- One link of a small robot's track, hinged to identical links at 7.7 mm pitch; 376,000 a year.
- Datum: the link's inner edge, x outward, on its own pin's axis.
- Pin: steel, 42 mm long, 1.2 mm across. Its outer 2.4 mm is knurled to 1.7 mm and must hold in this link, flush at x = 42.8.
- Sprocket: twenty teeth on each of two rings, at x = 0.7 to 2.9 and 31.1 to 33.3. Midway between two pins the tips reach 1.9 mm above the pin line; seats suit 3.2 mm round knuckles.
- Idler: rims of 22.9 mm radius at x = 0.45 to 10.45 and 25.45 to 29.45. The track must stay on them with 0.5 mm of side play.
- Hinges bend 18° round the wheels and run dry.
- Pull: 14 N at stall. It must grip carpet.

Hinges that run dry call for a tough, slippery plastic, so the link is moulded in PA6. The mould parts in the plane of the pins, and side cores form the holes.

Four fingers reach forward between the next link's knuckles. They total 20.4 mm in width; with 1.8 mm of wall beside the hole, 14 N gives about 0.4 MPa.

The free holes are 1.4 mm and lie 0.1 mm inside the pitch. Pulled taut, the pin's play is used up and the pitch is exactly 7.7 mm. The outer knuckle has a 1.5 mm seat that grips the knurl and a step that stops the pin flush.

The inner knuckle is a plain peg for one toothed ring. A window takes the other ring, with a bridge across it 2.1 mm above the pin line, clear of the tips. Two horns reach 5 mm below the pin line and run between the idler's rims. A grouser, 4.6 mm above that line, bites into carpet.

CAD program (CadQuery, mm):

```python
"""Track link."""

import math

import cadquery as cq

OVERALL_W = 193
PITCH = 7.7
LEAD = 0.3  # lead-in chamfers
TRACK_W = 45
HINGE_W = 42.8
KNUCKLE_R = 1.6
FINGERS = [(4.5, 9.5), (14.1, 20), (24.4, 29.3), (35, 39.6)]
SIDE_PLAY = 0.25
SOCKET_R = 1.9  # room for the fingers of the link behind
WEB_Z = (-1, 0.8)
WEB_END = 4.7
RIB, RIB_TOP, RIB_END, FLARE = 0.8, 2.1, 6.3, 1.1
GROUSER_H, GROUSER_ROOT, GROUSER_TIP, GROUSER_END, GROUSER_R = 4.6, 2.3, 1.8, 0.6, 3.4
NOTCHES, NOTCH_W, NOTCH_H = (12, 22.2, 32.4), 4.4, 0.7
NICK_X, NICK_W, NICK_H = 21.4, 1.1, 0.3
BAR_Y, BAR_Z = 4.2, RIB_TOP  # bridge over the tooth window
LUG_Y, LUG_Z, LUG_STEP = (1.3, 5), (-0.5, 1.1), 0.6
HORN_T, HORN_H, HORN_TIP, TRACK_FLOAT = 1.8, 5, 1.2, 0.5  # guide horns and their play between the idler's discs
PIN_D = 1.2
PIN_GRIP_D, PIN_GUIDE_D, PIN_RUN_D = 1.5, 1.3, 1.4  # the pin is held in the outer knuckle, stops there on a step when flush, and is free everywhere else
PIN_HEAD_D, PIN_HEAD_L = 1.53, 2.4  # its upset end is the blank for the knurl
PIN_DRAW = (PIN_RUN_D - PIN_D) / 2  # the free holes lie this far inside the pitch, so that the taut track has the sprocket's pitch
TRACK_X = OVERALL_W / 2 - TRACK_W
SHEET = 2
EAR_X = 37  # from the robot's middle to the inner face of the chassis wall that carries the idler's axle
WIDE_RIM, THIN_RIM = (1, 11), (26, 30)
SPACER_L = 7
END_FLOAT = (0.15, 0.45)
NUT_H = 3.2
AXLE_WASHER = (4.3, 12, 1.6)
SPACER_X = EAR_X + SHEET + AXLE_WASHER[2] + NUT_H
IDLER_X = SPACER_X + SPACER_L + END_FLOAT[0]
HORNS = (IDLER_X - TRACK_X + WIDE_RIM[1] + TRACK_FLOAT + HORN_T / 2, IDLER_X - TRACK_X + THIN_RIM[0] - TRACK_FLOAT - HORN_T / 2)


def pin_seat(out):
    """Half section of the stepped seat in the outer knuckle, about the pin's axis, carried on to out."""
    guide, grip, step = PIN_GUIDE_D / 2, PIN_GRIP_D / 2, HINGE_W - PIN_HEAD_L
    return cq.Workplane("XY").polyline([
        (FINGERS[3][1], 0), (FINGERS[3][1], guide), (step - (PIN_HEAD_D - PIN_GUIDE_D) / 2, guide), (step - (PIN_HEAD_D - PIN_GRIP_D) / 2, grip),
        (HINGE_W - LEAD, grip), (HINGE_W, grip + LEAD), (out, grip + LEAD), (out, 0),
    ]).close()


grouser_end = HINGE_W - GROUSER_END
link = (
    cq.Workplane("XZ")
    .moveTo((GROUSER_END + grouser_end) / 2, GROUSER_H / 2)
    .rect(grouser_end - GROUSER_END, GROUSER_H)
    .extrude(GROUSER_ROOT, both=True)
    .edges("|Y and >Z")
    .fillet(GROUSER_R)
)
notch_root = NOTCH_W / 2 - NOTCH_H / math.tan(math.radians(50))
for x in NOTCHES:
    link = link.cut(
        cq.Workplane("XZ")
        .polyline([(x - NOTCH_W / 2, GROUSER_H), (x - notch_root, GROUSER_H - NOTCH_H), (x + notch_root, GROUSER_H - NOTCH_H), (x + NOTCH_W / 2, GROUSER_H)])
        .close()
        .extrude(GROUSER_ROOT, both=True)
    )
link = link.cut(cq.Workplane("XZ").moveTo(NICK_X, GROUSER_H - NOTCH_H).rect(NICK_W, 2 * NICK_H).extrude(GROUSER_ROOT, both=True))

# its drafted flanks
link = link.intersect(
    cq.Workplane("YZ")
    .polyline([(-GROUSER_ROOT / 2, 0), (GROUSER_ROOT / 2, 0), (GROUSER_TIP / 2, GROUSER_H), (-GROUSER_TIP / 2, GROUSER_H)])
    .close()
    .extrude(HINGE_W)
)

# knuckles, whose inner end is the peg that the inner ring drives
link = link.union(cq.Workplane("YZ").circle(KNUCKLE_R).extrude(HINGE_W))

# web, open at the tooth window
link = link.union(
    cq.Workplane("XY", origin=(FINGERS[0][1], 0, WEB_Z[0]))
    .box(FINGERS[2][0] - FINGERS[0][1], WEB_END, WEB_Z[1] - WEB_Z[0], centered=False)
)

# flared roots of the fingers
for a, b in FINGERS:
    link = link.union(
        cq.Workplane("XY", origin=(0, 0, WEB_Z[0]))
        .polyline([(a - FLARE, 0), (b + FLARE, 0), (b + FLARE, SOCKET_R), (b, RIB_END), (a, RIB_END), (a - FLARE, SOCKET_R)])
        .close()
        .extrude(RIB_TOP - WEB_Z[0])
    )

for a, b in FINGERS:
    link = link.union(
        cq.Workplane("YZ", origin=(a, 0, 0))
        .moveTo(RIB_END, WEB_Z[0])
        .lineTo(PITCH - math.sqrt(KNUCKLE_R**2 - WEB_Z[0] ** 2), WEB_Z[0])
        .threePointArc((PITCH + KNUCKLE_R, 0), (PITCH, KNUCKLE_R))
        .lineTo(RIB_END, KNUCKLE_R)
        .close()
        .extrude(b - a)
    )

# tread pockets
for a, b in FINGERS:
    link = link.cut(
        cq.Workplane("XY", origin=(0, 0, WEB_Z[1]))
        .polyline([(a - SIDE_PLAY, SOCKET_R), (b + SIDE_PLAY, SOCKET_R), (b - RIB + SIDE_PLAY / 2, RIB_END - RIB), (a + RIB - SIDE_PLAY / 2, RIB_END - RIB)])
        .close()
        .extrude(RIB_TOP)
    )

# sockets under the grouser
for a, b in FINGERS:
    socket = cq.Workplane("YZ", origin=(a - SIDE_PLAY, 0, 0))
    length = b - a + 2 * SIDE_PLAY
    link = link.cut(socket.rect(2 * SOCKET_R, 2 * SOCKET_R).extrude(length))
    link = link.cut(
        cq.Workplane("YZ", origin=(a - SIDE_PLAY, 0, 0))
        .polyline([(GROUSER_ROOT / 2, 0), (SOCKET_R, 0), (SOCKET_R, GROUSER_H), (GROUSER_TIP / 2, GROUSER_H)])
        .close()
        .extrude(length)
    )

# bridge over the window
link = link.union(
    cq.Workplane("XY", origin=((FINGERS[2][1] + FINGERS[3][0]) / 2, BAR_Y, BAR_Z))
    .box(FINGERS[3][0] - FINGERS[2][1] + RIB / 2, RIB, RIB, centered=(True, True, False))
)

# stepped lug at the outer edge
root = FINGERS[3][1] + SIDE_PLAY
link = link.union(
    cq.Workplane("XZ", origin=(0, LUG_Y[1], 0))
    .polyline([(root, LUG_Z[0]), (TRACK_W, LUG_Z[0]), (TRACK_W, LUG_Z[1] - LUG_STEP), (HINGE_W, LUG_Z[1] - LUG_STEP), (HINGE_W - LUG_STEP, LUG_Z[1]), (root, LUG_Z[1])])
    .close()
    .extrude(LUG_Y[1] - LUG_Y[0])
)

for x in HORNS:
    link = link.union(
        cq.Workplane("XY", origin=(x, (SOCKET_R + WEB_END) / 2, WEB_Z[0]))
        .rect(HORN_T, WEB_END - SOCKET_R)
        .workplane(offset=-HORN_H - WEB_Z[0])
        .rect(HORN_TIP, HORN_TIP)
        .loft()
    )

# free holes in the knuckles and the fingers
link = link.cut(
    cq.Workplane("YZ")
    .pushPoints([(PIN_DRAW, 0), (PITCH - PIN_DRAW, 0)])
    .circle(PIN_RUN_D / 2)
    .extrude(FINGERS[3][1])
)
# the first finger that the pin meets
link = link.edges(cq.selectors.NearestToPointSelector((FINGERS[3][1], PITCH - PIN_DRAW, 0))).chamfer(LEAD)
link = link.cut(pin_seat(TRACK_W).revolve(360, (0, 0, 0), (1, 0, 0)))

result = link
```
